Design the toothed part that remembers one button of a code lock.

- It turns on a fixed 3 mm axle. Angles run anticlockwise from the right; s is measured along the axle from the stem's middle.
- Stem, 1 mm thick: its toe, 4.2 to 5.6 mm left of the axis, moves from 1.7 above to 1.6 below it, with up to 15 N. That must turn the part 40 degrees. The stem's other edge, 2.2 mm left, starts 3.85 mm above the toe's underside and can serve as a stop.
- Code gear: 18 teeth, module 0.5, centre 9 mm away at 195 degrees, teeth at s 3 to 5, in mesh at every angle. Its disc, radius 5.1, lies at s 5 to 7. For a code change the gear slides 2.4 mm toward higher s, out of mesh.
- Timing pinion: same teeth, 9 mm straight below, from s 2.2 to 11.7. Between pinions their shaft is necked to a radius of 3.7. It must stay still for the first 20 degrees, then follow.
- Later presses turn the part to 120 degrees. When the code is cleared, the pinion turns it back to 20.
- A spring finger presses from above at s 5.3 to 9.3 and should bring it home from there.
- Next idler: 13.5 mm along. 250,000 a year.

Teeth, pickup, stop lug and spring ramp all sit on one hub, so zinc die casting forms them together. The tool parts between teeth and pickup, and only the 3.1 mm bore is drilled.

Fifteen of 18 teeth remain. With only the bottom one missing, its neighbours would still cut into the pinion's tip circle, so three go. The first tooth to arrive is cut back from 5 to 4.7 mm to ease it into mesh.

The pickup reaches a radius of 5 mm under the stem's toe. Beside it, a lug with a flat meets the stem's other edge after two teeth and stops overrun.

The spring runs on a rim of 3.7 mm radius, which clears the code gear's disc by 0.2 mm. The rim falls along a ramp to the hub, 2.4 mm in radius, so the finger turns the part home over the last stretch. The hub is 13.45 mm long and spaces the row with 0.05 mm of play.

The part in CadQuery (millimetres):

```python
"""Idler. z = 0, between teeth and pickup, lies at s 1.5, and z runs the same way as s. Three teeth are missing toward the timing pinion. The idler spring runs down the ramp and holds the pickup against the stem."""

from math import acos, cos, degrees, pi, radians, sin, tan
import cadquery as cq

PITCH = 13.5
DRAFT = 1
MODULE = 0.5
TEETH = 18
BACKLASH = 0.1
STEP = 360 / TEETH
CENTRES = MODULE * TEETH
TIP_R, ROOT_R = CENTRES / 2 + MODULE, CENTRES / 2 - 1.25 * MODULE
CODE_X = -4.8
MESH_ANGLE = 15
IDLER_X = CODE_X + CENTRES * cos(radians(MESH_ANGLE))
BORE_D = 3.1
IDLER_FACE = 3
IDLER_L = PITCH - 0.05
HUB_D = 4.8
HUB_L = 3.5
PICKUP_L, PICKUP_R, LUG_R, LUG_BACK = 2.7, 5, 4, 75
RAMP_L, RAMP, RIM_END = 5.1, [(3.7, 51), (3.1, 67), (2.3, 81)], -55  # radius and angle
FIRST_TOOTH_R = 4.7
STEM_RIGHT = 1.7


def polar(r, angle):
    return r * cos(radians(angle)), r * sin(radians(angle))


def flank(r):
    """Half the angle of a 20 degree involute tooth at radius r."""
    pressure = radians(20)
    roll = acos(min(1, CENTRES / 2 * cos(pressure) / r))
    return degrees((pi * MODULE - BACKLASH) / 2 / CENTRES + tan(pressure) - pressure - tan(roll) + roll)


FLANK = [(r, flank(r)) for r in (CENTRES / 2 * cos(radians(20)), CENTRES / 2 + MODULE / 4, TIP_R)]


def gear(first, count=TEETH):
    """A gear with count teeth, counterclockwise from the angle first."""
    base, middle, tip = [polar(r, half) for r, half in FLANK]
    tooth = (
        cq.Workplane("XY")
        .lineTo(base[0], -base[1])
        .threePointArc((middle[0], -middle[1]), (tip[0], -tip[1]))
        .threePointArc((TIP_R, 0), tip)
        .threePointArc(middle, base)
        .close()
        .extrude(IDLER_FACE)
    )
    body = cq.Workplane("XY").circle(ROOT_R).extrude(IDLER_FACE)
    for n in range(count):
        body = body.union(tooth.rotate((0, 0, 0), (0, 0, 1), first + n * STEP))
    return body


machined = True

# the first tooth is short, to come into mesh
tooth_end = (
    cq.Workplane("XY")
    .box(1, 1, IDLER_FACE, centered=(False, True, False))
    .translate((FIRST_TOOTH_R, 0, 0))
    .rotate((0, 0, 0), (0, 0, 1), 270 - 2 * STEP)
)
part = gear(270 + 2 * STEP, TEETH - 3).cut(tooth_end)

# after two teeth this flat meets the stem's other edge
flat_r, flat_angle = IDLER_X - STEM_RIGHT - 0.05, 180 - 2 * STEP
flat_start = flat_angle - degrees(acos(flat_r / LUG_R))
lug = (
    cq.Workplane("XY")
    .lineTo(*polar(LUG_R, LUG_BACK))
    .threePointArc(polar(LUG_R, (LUG_BACK + flat_start) / 2), polar(LUG_R, flat_start))
    .lineTo(*polar(flat_r, flat_angle))
    .close()
    .extrude(-PICKUP_L, taper=DRAFT)
)
pickup = (
    cq.Workplane("XY")
    .lineTo(*polar(PICKUP_R, 180 - STEP))
    .threePointArc(polar(PICKUP_R, (180 - STEP + 190) / 2), polar(PICKUP_R, 190))
    .close()
    .extrude(-PICKUP_L, taper=DRAFT)
)
collar = cq.Workplane("XY").circle(HUB_D / 2 + 0.2).extrude(-PICKUP_L, taper=DRAFT)
part = part.union(collar.union(lug).union(pickup))

ramp = (
    cq.Workplane("XY", origin=(0, 0, IDLER_FACE))
    .lineTo(*polar(RAMP[0][0], RIM_END))
    .threePointArc(polar(RAMP[0][0], (RIM_END + RAMP[0][1]) / 2), polar(*RAMP[0]))
    .threePointArc(polar(*RAMP[1]), polar(*RAMP[2]))
    .close()
    .extrude(RAMP_L, taper=DRAFT / 2)
)
part = part.union(ramp)

for z, length in ((0, -HUB_L), (IDLER_FACE, IDLER_L - HUB_L - IDLER_FACE)):
    hub = cq.Workplane("XY", origin=(0, 0, z)).circle(HUB_D / 2 + 0.05).extrude(length, taper=DRAFT)
    part = part.union(hub)

part = part.cut(cq.Workplane(obj=cq.Solid.makeCone(1.35, 1.05, 8, pnt=cq.Vector(0, 0, -HUB_L))))
if machined:
    part = part.faces(">Z").workplane(origin=(0, 0, 0)).hole(BORE_D)

result = part
```
